A wheel keyed to a 45 mm axle must keep its place along it, because the wheels' positions set the gauge of a rail cart. Design the piece that fills the space between the wheel and the bearing on its inboard side.

With the rail's middle as datum, the wheel's inboard face is at 48 mm. The bearing's inner ring, 57 mm in outside diameter, starts at 73 mm. Wheel, ring and axle all turn together. The bearing's seal begins just outside the ring and must not be touched.

Side thrust from the wheel's flange is about 1.7 kN. The hall is dry and dusty. Make 120 a year.

The gap is 73 − 48 = 25 mm, and everything around it turns at one speed, so a plain loose sleeve is enough.

It is sawn from precision steel tube, 55 mm outside with a 4.5 mm wall. The 46 mm bore slips over the 45 mm axle with half a millimetre all round. The 55 mm outside stays 1 mm within the ring's edge, so it bears on the ring alone and keeps off the seal.

The wall's area is 714 mm², and 1.7 kN presses it with 2.4 MPa. Mild steel is ample. What counts is the length, since any error moves the wheel on the rail. Tumbling after the saw takes off the burrs that would hold the sleeve off its neighbours, and oil keeps rust away. A shoulder turned on the axle would do the same work, but would need thicker bar and stop the hubs from sliding on from both ends.

The part in CadQuery (millimetres):

```python
"""Inner wheel spacer. z = 0 is its end on the wheel, 48 mm from the rail's middle; +z is inboard."""

import cadquery as cq

TREAD_IN = 33
FLANGE_T = 15
BLOCK_OFFSET = 92
INSERT_SHORT = 19
WHEEL_SPACER_D, WHEEL_SPACER_WALL = 55, 4.5  # they set the gauge, and take the flanges' thrust to the pillow blocks
INNER_SPACER_L = BLOCK_OFFSET - INSERT_SHORT - (TREAD_IN + FLANGE_T)
d = WHEEL_SPACER_D
wall = WHEEL_SPACER_WALL
length = INNER_SPACER_L

result = cq.Workplane("XY").circle(d / 2).circle(d / 2 - wall).extrude(length)
```
